Three square footholds go on each sweeper bucket, two flat on top of the hood and one sticking out from the vertical side plate of the bucket. Please design the frame, as two identical pieces that meet on the foothold's centreline.

Inside each frame sit two crossed bars, 5 mm thick, 50 mm high and 146 mm long, on the two centrelines. One bar ends against the middle of your piece, and the other lies in the joint between the two pieces. The bars are welded to the frame.

On the side plate the frame is held along one side only, and a 90 kg man may stand on its outer edge. Boots will be wet and muddy, and water must not stand in the frames on the hood. With six pieces to a bucket we need 900 a year.

The crossed bars fix the inside at 146 mm square, so in 5 mm plate the frame is 156 mm outside. Each piece is a channel: a 156 mm web with two 78 mm flanges, 50 mm high to match the bars. It is laser cut flat with its teeth and needs two brake bends. S235 takes the 5 mm inside radius.

The top edge has half-round gullets 7 mm deep at 22 mm pitch, six in the web and three in each flange. The flange gullets start half a pitch from the joint, so the pitch runs on into the other piece. One more gullet in the middle of the web's lower edge drains the frame.

On the side plate the two webs act as cantilevers. 900 N at 156 mm gives 140 N m, and two sections of 5 × 43 mm carry it at about 46 MPa.

CAD program (CadQuery, mm):

```python
"""Step half."""

import cadquery as cq

SHELL_T = 5
STEP = 156
STEP_H = 50
STEP_R = 5
TOOTH = 22
GULLET = 7

half = STEP / 2
inside = (
    cq.Workplane("XY")
    .box(half - SHELL_T, STEP - 2 * SHELL_T, STEP_H, centered=(False, True, False))
    .edges("|Z and >X")
    .fillet(STEP_R)
)
step = (
    cq.Workplane("XY")
    .box(half, STEP, STEP_H, centered=(False, True, False))
    .edges("|Z and >X")
    .fillet(STEP_R + SHELL_T)
    .cut(inside)
)

front_gullets = (
    cq.Workplane("YZ")
    .pushPoints([(TOOTH * (k - 2.5), STEP_H) for k in range(6)] + [(0, 0)])  # the last one drains it
    .circle(GULLET)
    .extrude(STEP)
)
side_gullets = (
    cq.Workplane("XZ")
    .pushPoints([(TOOTH * (k + 0.5), STEP_H) for k in range(3)])
    .circle(GULLET)
    .extrude(STEP, both=True)
)

result = step.cut(front_gullets).cut(side_gullets)
```
